- 300 a year, for a robot's waist drive, running in grease.
- It takes the motor pinion's torque to a hollow reducer's input hub at 3:1.
- Pinion: module 1.5, 20°, 35 teeth, 105 mm from the axis; peak torque 28.7 N m.
- Datum: the hub's end face, z away from the reducer. The hub is 104 mm across, with six M5 threads on a 92 mm circle.
- The pinion's teeth lie from z −1 to 16.
- The reducer's case ends at z −4. The housing round the gear is 172 mm across, and its bearing boss, 112 mm across, starts at z 16.
- A 75 × 95 × 10 mm ball bearing in that boss steadies the gear, from z 16 to 26.
- A still tube, 62 mm across, passes through the middle. Gear speed: up to 980 rpm.

A ratio of 3:1 to a 35-tooth pinion means 105 teeth, 160.5 mm over the tips. The tooth force is 28.7 / 0.02625 ≈ 1,090 N on 16 mm of common width, roughly 100 N/mm² at the root, which is light for case-hardened 16MnCr5. The hard case is there for wear.

The gear is turned, then hobbed. A 104 mm recess, 3 mm deep, centres it on the hub. The six screw heads sink into pockets, since only 1 mm separates the gear's face from the bearing boss.

A short neck carries the 75 mm bearing seat, so the gear runs between the reducer's bearing and this one instead of overhanging. Pilot and seat are ground after hardening. The 66 mm bore leaves 2 mm round the still tube.

The model, in CadQuery:

```python
"""J1 centre gear. The hub's end face, the brief's z = 0, is at z = 172 here; z points the same way."""

import math
import cadquery as cq

LEAD_IN = 0.5
TIGHT = 0.02

HUB_D, HUB_BORE, HUB_SCREWS = 104, 66, 92
MODULE, TEETH, BACKLASH = 1.5, 105, 0.08
BEARING_BORE, BEARING_AT = 75, 188
START, GEAR_TOP, END = 169, 187, 198


def polar(radius, angle):
    return radius * math.cos(math.radians(angle)), radius * math.sin(math.radians(angle))


def involute(module, teeth, backlash, count=5):
    """One flank from root to tip, as (radius, angle from the tooth's middle)."""
    pitch, angle = module * teeth / 2, math.radians(20)
    base, root, tip = pitch * math.cos(angle), pitch - module * 1.25, pitch + module
    middle = (module * math.pi / 2 - backlash) / (2 * pitch) + math.tan(angle) - angle
    flank = []
    for k in range(count):
        r = root + (tip - root) * (k / (count - 1)) ** 1.4
        a = math.acos(base / r)
        flank.append((r, math.degrees(middle - math.tan(a) + a)))
    return flank


def tooth_gaps(module, teeth, backlash, start, end):
    """The ring of gaps round a spur gear; a tooth stands on x."""
    flank, step = involute(module, teeth, backlash), 360 / teeth
    flank[-1] = (flank[-1][0] + 0.02, flank[-1][1])
    root, root_angle = flank[0]
    ring = (
        cq.Workplane("XY", origin=(0, 0, start))
        .circle(flank[-1][0] + 1)
        .moveTo(*polar(root, -root_angle))
    )
    for k in range(teeth):
        rising = [polar(r, k * step - a) for r, a in flank]
        falling = [polar(r, k * step + a) for r, a in flank[::-1]]
        ring = (
            ring.spline(rising[1:], includeCurrent=True)
            .lineTo(*falling[0])
            .spline(falling[1:], includeCurrent=True)
            .lineTo(*polar(root, (k + 1) * step - root_angle))
        )
    return ring.close().extrude(end - start, combine=False)


tip = MODULE * (TEETH + 2) / 2
shoulder = 81 / 2
shoulder_chamfer = (BEARING_AT - GEAR_TOP) / 3
seat = (BEARING_BORE + TIGHT / 2) / 2
recess, bore = HUB_D / 2, HUB_BORE / 2

# The half section (radius, z)
profile = [
    (tip - LEAD_IN, START),
    (tip, START + LEAD_IN),
    (tip, GEAR_TOP - LEAD_IN),
    (tip - LEAD_IN, GEAR_TOP),
    (shoulder, GEAR_TOP),
    (shoulder, BEARING_AT - shoulder_chamfer),
    (shoulder - shoulder_chamfer, BEARING_AT),
    (seat, BEARING_AT),
    (seat, END - LEAD_IN),
    (seat - LEAD_IN, END),
    (bore + LEAD_IN, END),
    (bore, END - LEAD_IN),
    (bore, 172 + LEAD_IN),
    (bore + LEAD_IN, 172),
    (recess, 172),
    (recess, START + LEAD_IN),
    (recess + LEAD_IN, START),
]

body = cq.Workplane("XZ").polyline(profile).close().revolve(360, (0, 0, 0), (0, 1, 0))
body = body.cut(tooth_gaps(MODULE, TEETH, BACKLASH, START, GEAR_TOP))

result = (
    body.copyWorkplane(cq.Workplane("XY", origin=(0, 0, GEAR_TOP)))
    .polarArray(HUB_SCREWS / 2, 0, 360, 6)
    .cboreHole(5.5, 10, GEAR_TOP - 180)
)
```
